- Two cords hold a spring-loaded sail pack shut. They come up the pack's axis and must turn to run sideways over its lid; this part turns them and passes their pull to the lid.
- Datum: axis and the lid's underside (z = 0); mm. The lid is 3 thick with a 9 mm hole.
- Cords: 0.6 diameter, braided polyethylene, 1.6 apart, up to 74 N each. They leave toward -x at z 3.3 and fan out.
- They bend over a bought steel pin, 2.5 × 6.
- A coil spring, bore 9, of 1 mm wire and 157 long when free, bears on the lid's underside. It is 50 long when compressed, 125 when extended, and mustn't buckle. It stands on a floor at z -50, in a fixed tube of 11.4 bore whose top is at z -0.5 while the spring is compressed.
- Cover above: hollow round the axis up to z 9, with a 10 mm opening on the axis through its skin, top at z 10.
- Vacuum. Two a year.

Apart from its eye and pin, the part is round, so I turn it from 7075 bar and finish it with a few milled holes.

The pull must not depend on a press fit. A collar, 11 mm across and 2 high, rests on the lid. With the lid's edge broken and a flat cut off the collar, about 18 mm² still bears, and 148 N on that is 8 MPa. The 9.04 mm shank is a heavy press, 0.04 over its hole, and must be driven home until the collar seats; it only centres the part and keeps it from turning.

The cords rise in a 4.5 mm bore and cross the pin, whose top is level with the lid. They leave by a 4 mm eye. Its mouth is rounded to 1.5 mm, two and a half cord diameters, because they fan out over it. The flat gives the eye a square face, and a spot face does the same for the pin's hole.

The stem is 8.4 across and reaches down 45 mm, so it guides nearly the whole compressed spring and ends 5 above the floor. When the spring is extended, the stem holds its top 45 mm and the tube its lowest 49.5. The 30.5 between them would be under four coil diameters long even unloaded, and a spring held at both ends is safe up to five.

CAD program (CadQuery, mm):

```python
"""Cord guide. The cords run up its bore, over a cross pin and out by the eye, and draw its collar down on the lid, whose underside is z = 0; its stem guides the spring."""

import math
import cadquery as cq

LEAD_IN = 0.3
PRESS = 0.02
LID_T = 3
COVER_H = 7
CAP_D, CAP_DROP, CAP_PIN_D, CAP_PIN_R, CAP_PIN_L = 9, 0.8, 1, 3.2, 1
CORD_D = 0.6
CORD_PIN = (2.5, 6)
MOUTH_R = 1.5  # the cords fan out over the rounded mouth of the guide's eye
CORD_PIN_SPOT_D, CORD_PIN_SPOT_Y = 3, 3.2  # spot face on which the pin's hole starts
CORD_BEND_R = (CORD_PIN[0] + CORD_D) / 2
STEM_D, STEM_BORE, STEM_L, EYE_D = 8.4, 4.5, 45, 4
COLLAR_D, COLLAR_T, COLLAR_FLAT = 11, 2, 4.6  # the cord guide hangs on top of the lid by its collar, which has a flat at the eye


def broken(points):
    """A closed outline in which a third number chamfers that corner."""
    out = []
    for k, (r, z, *size) in enumerate(points):
        if not size:
            out.append((r, z))
            continue
        for other in (points[k - 1], points[(k + 1) % len(points)]):
            share = size[0] / math.dist((r, z), other[:2])
            out.append((r + (other[0] - r) * share, z + (other[1] - z) * share))
    return out


CAP_TOP, CAP_R = LID_T + COVER_H - CAP_DROP, (CAP_D + 0.04) / 2
EYE_Z = LID_T + EYE_D / 4
STEM_HOLE_TOP = EYE_Z + EYE_D / 2
CORD_PIN_AT = (-CORD_BEND_R, 0, LID_T - CORD_PIN[0] / 2)
CAP_PINS = [(CAP_PIN_R, 0), (-CAP_PIN_R, 0)]
CORD_GUIDE_SECTION = [(STEM_BORE / 2, -STEM_L, 0.5), (STEM_D / 2, -STEM_L, 0.8), (STEM_D / 2, -LEAD_IN), (CAP_R, LEAD_IN), (CAP_R, LID_T), (COLLAR_D / 2, LID_T),
                      (COLLAR_D / 2, LID_T + COLLAR_T), (CAP_R, LID_T + COLLAR_T), (CAP_R, CAP_TOP, LEAD_IN), (0, CAP_TOP), (0, STEM_HOLE_TOP), (STEM_BORE / 2, STEM_HOLE_TOP)]

flat = cq.Workplane("XY", origin=(-COLLAR_FLAT - COLLAR_T / 2, 0, EYE_Z)).box(COLLAR_T, COLLAR_D, COLLAR_D)

# the eye with its rounded mouth, turned about its own axis
eye = (
    cq.Workplane("XZ", origin=(-COLLAR_FLAT, 0, EYE_Z))
    .lineTo(0, EYE_D / 2 + MOUTH_R)
    .threePointArc(
        (MOUTH_R * (1 - math.sqrt(0.5)), EYE_D / 2 + MOUTH_R * (1 - math.sqrt(0.5))),
        (MOUTH_R, EYE_D / 2),
    )
    .lineTo(COLLAR_FLAT, EYE_D / 2)
    .lineTo(COLLAR_FLAT, 0)
    .close()
    .revolve(360, (0, 0), (1, 0))
)

pin_hole = cq.Workplane("XZ", origin=CORD_PIN_AT).circle((CORD_PIN[0] - PRESS) / 2).extrude(COLLAR_D, both=True)
pin_spot = (
    cq.Workplane("XZ", origin=(CORD_PIN_AT[0], CORD_PIN_SPOT_Y, CORD_PIN_AT[2]))
    .circle(CORD_PIN_SPOT_D / 2)
    .extrude(-CAP_R)
)

guide = (
    cq.Workplane("XZ")
    .polyline(broken(CORD_GUIDE_SECTION))
    .close()
    .revolve(360, (0, 0), (0, 1))
    .cut(flat)
    .cut(eye)
    .cut(pin_hole)
    .cut(pin_spot)
    .copyWorkplane(cq.Workplane("XY", origin=(0, 0, CAP_TOP)))
    .pushPoints(CAP_PINS)
    .hole(CAP_PIN_D, CAP_PIN_L)
)

result = guide
```
